This part holds the motor that drives a printer's head from front to rear. It stands on a slotted cross beam that rises with the gantry.

- Datum: x 0 is the motor's mounting face, z 0 the beam's top; y is measured from the beam's middle.
- Motor: on the -x side, axis at z 31; pilot 38.1 mm, four M4 screws on a 47.14 mm square, put in from the motor's side. It is 57 mm square and 112 mm long, weighs 1.6 kg and gives up to 3 N m.
- Beam: 40 mm wide, with a slot for M8 nuts along its middle.
- On the motor's axis a coupling, 30 mm across, turns between x 8 and 38. A reducer's body begins at x 64 and comes down to 2 mm above the beam. Its nose, also 30 mm across, reaches back to x 49. The motor's rear shaft drives a second reducer, through a like coupling between x -120 and -150. Both reducers are bolted to the beam.
- Room: nothing may touch coupling or reducer.
- 120 a year.

An upright face for the motor and a foot on the beam make an L, and that is sold by the metre. I saw 58 mm off a 60 x 60 x 6 mm angle in aluminium 6061, then drill, mill, bore and anodise it. Without the milling it wouldn't hold the motor true: an extruded leg may lean 1 mm in its 60, and the middle of the rear coupling, 135 mm behind the mounting face, would then lie 135 / 60 = 2.3 mm off its reducer's axis. So the foot is drilled first and bolted down flat by its two M8 holes, as on the beam. In that one clamping the upright's outer face is milled square to the foot's underside within 0.02 mm, and bored. What lean is left moves the coupling by 135 x 0.02 / 60 = 0.045 mm. The milling takes up to 1 mm, and the upright is drawn with the 5 mm of wall that this leaves.

The foot points away from the motor, under the coupling, and ends 5 mm short of the reducer's body. Its two M8 holes lie in line over the beam's slot. They are sunk 1 mm, so the heads end at z 13 and leave 3 mm below the coupling and the reducer's nose.

The upright has a 38.2 mm bore for the motor's pilot and four M4 threads. The 60 mm leg leaves 3.4 mm of metal above the upper pair.

The overhanging motor bends the upright by 1.6 x 9.81 x 56 = 880 N mm. At the bore 19.8 mm of width is left, 5 mm thick, or 83 mm³, so the stress is about 11 MPa, little for this alloy. Motor torque tries to tip the foot over the beam's edge: 3000 / 20 = 150 N, which is little for M8 screws.

CAD program (FreeCAD, mm):

```python
"""Y motor stand. A length of stock angle, with its upright milled square to the foot"""

import FreeCAD as App
import Part
from FreeCAD import Vector

X = Vector(1, 0, 0)
Z = Vector(0, 0, 1)
SIDES = (-1, 1)
CLEARANCE = {3: 3.4, 4: 4.5, 5: 5.5, 6: 6.6, 8: 9}
COUNTERBORE = {4: 8, 5: 10, 6: 11, 8: 14}
NEMA23 = dict(size=57, pitch=47.14, spigot=38.1, shaft=8, reach=21, length=112, flange=5, screw=4)
MOTOR_SEAT = NEMA23["spigot"] + 0.1
Y_SHAFT_RISE = 31
MOTOR_WALL_T = 6
STAND_T = 5
STAND_HOLES = (24, 44)
ANGLE_LEG = 60
FACING = 1  # milled off the upright's outer face, with the foot bolted down flat
CHEEK_W = 58


def corners(w, h):
    """The four corners of a rectangle about the origin."""
    return [(i * w / 2, j * h / 2) for i in SIDES for j in SIDES]


def drill(shape, points, way, d, depth):
    """Holes that start at the points. A tapped hole is drawn at its thread's major diameter."""
    return shape.cut([Part.makeCylinder(d / 2, depth, Vector(*p), way) for p in points])


def shaft_stand(section, width, thickness):
    """An angle that stands on the tie beam, with its upright's outer face on x = 0."""
    points = [Vector(x, -width / 2, z) for x, z in section]
    angle = Part.Face(Part.makePolygon(points + points[:1])).extrude(Vector(0, width, 0))
    return drill(angle, [(x, 0, 0) for x in STAND_HOLES], Z, CLEARANCE[8], thickness)


t = MOTOR_WALL_T
wall, foot = t - FACING, ANGLE_LEG - FACING
p = shaft_stand([(0, 0), (foot, 0), (foot, t), (wall, t), (wall, ANGLE_LEG), (0, ANGLE_LEG)], CHEEK_W, t)
p = drill(p, [(x, 0, t) for x in STAND_HOLES], -Z, COUNTERBORE[8], t - STAND_T)
p = drill(p, [(0, 0, Y_SHAFT_RISE)], X, MOTOR_SEAT, t)  # NEMA 23 mount
p = drill(p, [(0, u, Y_SHAFT_RISE + v) for u, v in corners(NEMA23["pitch"], NEMA23["pitch"])], X, 4, t + 2)

result = p.removeSplitter()
Part.show(result)
```
